- This part carries the bristles of a side brush that sweeps litter from a robot's corner toward its middle.
- It hangs on a gear motor's steel shaft, which points down: 6 mm, 5.5 mm over its flat, ending 25 mm above the floor.
- The motor's 12 mm boss ends 40 mm above the floor.
- Twelve bought nylon tufts, 2.6 mm thick, must spread to a 176 mm circle. From their roots, on a circle of 68 mm, they curve out and down to the floor.
- Torque: 0.35 N m, 1 N m when stalled; 100 rpm.
- The robot crosses 8 mm sills with the brush in place.
- A cleaner changes the brush by hand, with the robot standing.
- Dust, hair and damp floors. 6,000 a year.

Changing by hand under a standing robot rules out a screw, so the hub slides onto the D shaft and a 12 × 3 mm magnet in its nose holds it to the steel shaft's end. The bore is 11.5 mm deep: a 4 mm cone leads in, and the D shape below it takes the torque over 7.5 mm, with 0.06 mm of play round the shaft. In plain PA6 a stall would crush it: 1 N m bears on half the flat, 12.4 mm² at a lever of 0.83 mm, which makes 97 MPa, and damp PA6 yields at about 45 MPa. So the bore lies in a moulded-in bush of drawn brass, which yields at about 250 MPa and doesn't draw the magnet's pull off the shaft. The bush is a turned piece of its own, 11.5 mm long and hexagonal, 10 mm across its flats. Its bore is 6.12 mm, 5.62 mm over the flat, and the cone opens to 6.9 mm. A groove round its middle, 2 mm wide and 9 mm across at its bottom, keeps it from sliding out with the shaft. It hands the torque to the PA6 on six half flats, 27 mm² each at a lever of 1.44 mm, which makes about 4 MPa. The boss round it is 16 mm across.

I mould it in PA6, which is tough against knocks. The disc is 78 mm across and only 2.5 mm thick. Where the tufts root, twelve small posts deepen it to give 8 mm of glued length in 2.7 mm holes, without a thick disc that would sink.

The disc's underside is 26 mm above the floor and the nose 22 mm, well over a sill. The top ends at 36.5 mm, 3.5 mm below the motor's boss. The mould parts under the disc, and the bush's seat and the magnet's pocket lie along the draw. The tufts' holes can't: upright holes would point them straight down, the floor would drag them back round the hub instead of outward, and they would sweep a circle of about 128 mm, not 176 mm. So their holes slant outward at 45°, drilled 8 mm deep in a jig after moulding, and the posts are drawn out inward to a radius of 25 mm to hold them. The posts are moulded solid, so the disc may dimple a little under them, which does no harm.

From its hole a tuft must reach 54 mm outward and 25 mm down. That is 59 mm in a straight line and 60 mm with its bend, so I ask for tufts 68 mm long; at 75 mm they would sweep about 190 mm. The floor still drags their tips back by some 10 mm, which takes about 1 mm off the circle.

The model, in FreeCAD, which is the PA6 alone, with the seat of the brass bush:

```python
"""Brush hub."""

import math
import FreeCAD as App
import Part
from FreeCAD import Vector

MAGNET_D = 12
THICK = 3.04
TUFTS = 12
TUFT_D = 2.6
HUB_Z = 26
HUB_D = 78
TUFT_RING = 68
BRUSH_SHELF_Z = 43
BRUSH_SHAFT_L = 21
HUB_NOSE = 4
BUSH_AF = 10
BUSH_GROOVE = (9, 2)  # across its bottom, and wide
POST_R = (25, 37)  # inner and outer end of the tufts' posts
DOWN = Vector(0, 0, -1)


def tan(angle):
    return math.tan(math.radians(angle))


def outline(x, y, r, z):
    """A rounded rectangle about the z axis, from its half sizes and corner radius."""
    corners = []
    for cx, cy, start in [(x - r, y - r, 0), (r - x, y - r, 90), (r - x, r - y, 180), (x - r, r - y, 270)]:
        angles = [math.radians(start + a) for a in (0, 45, 90)]
        corners.append([Vector(cx + r * math.cos(a), cy + r * math.sin(a), z) for a in angles])
    edges = []
    for k, corner in enumerate(corners):
        edges.append(Part.Arc(*corner).toShape())
        edges.append(Part.LineSegment(corner[2], corners[(k + 1) % 4][0]).toShape())
    return Part.Wire(edges)


def hexagon(flats, z0, z1):
    """A hexagonal bar about the z axis."""
    r = flats / math.sqrt(3)
    points = [Vector(r * math.cos(math.radians(a)), r * math.sin(math.radians(a)), z0) for a in range(0, 360, 60)]
    return Part.Face(Part.makePolygon(points + points[:1])).extrude(Vector(0, 0, z1 - z0))


def tub(w, h, r, z0, z1, draft=0):
    """A rounded box, w x h at z0, which narrows by draft toward z1."""
    less = abs(z1 - z0) * tan(draft)
    return Part.makeLoft([outline(w / 2, h / 2, r, z0), outline(w / 2 - less, h / 2 - less, r - less, z1)], True, True)


def around(shape):
    """Copies of a shape at all the tufts' places."""
    return [shape.rotated(Vector(0, 0, 0), Vector(0, 0, 1), 360 * k / TUFTS) for k in range(TUFTS)]


BRUSH_FACE_Z = BRUSH_SHELF_Z + THICK

r, t, top, foot = HUB_D / 2, 2.5, HUB_Z + 10.5, BRUSH_FACE_Z - BRUSH_SHAFT_L
(waist, gap), middle = BUSH_GROOVE, (foot + top) / 2

nose = Part.makeCone(MAGNET_D / 2 + 2, MAGNET_D / 2 + 2.4, HUB_NOSE, Vector(0, 0, HUB_Z - HUB_NOSE))
disc = Part.makeCylinder(r, t, Vector(0, 0, HUB_Z))
boss = Part.makeCone(8, 7.8, top - HUB_Z - t, Vector(0, 0, HUB_Z + t))
post = tub(POST_R[1] - POST_R[0], 6.6, 3, HUB_Z + t, HUB_Z + 8.5, 1).translated(Vector(sum(POST_R) / 2, 0, 0))
hub = disc.multiFuse([nose, boss] + around(post)).removeSplitter()

# they run up and inward at 45 degrees, so that the tufts point outward
way = Vector(-1, 0, 1).normalize()
socket = Part.makeCylinder((TUFT_D + 0.1) / 2, 10, Vector(TUFT_RING / 2, 0, HUB_Z) - way * 2, way)
hub = hub.cut(around(socket))  # drilled after moulding

# seat of the moulded-in brass bush, with a rib in its groove
hub = hub.cut(hexagon(BUSH_AF, foot, middle - gap / 2))
hub = hub.cut(hexagon(BUSH_AF, middle + gap / 2, top))
hub = hub.cut(Part.makeCylinder(waist / 2, top - foot, Vector(0, 0, foot)))

# the magnet's pocket
magnet_r = (MAGNET_D + 0.1) / 2
hub = hub.cut(Part.makeCone(magnet_r, magnet_r + HUB_NOSE * tan(0.6), HUB_NOSE, Vector(0, 0, foot), DOWN))

result = hub.removeSplitter()
Part.show(result)
```
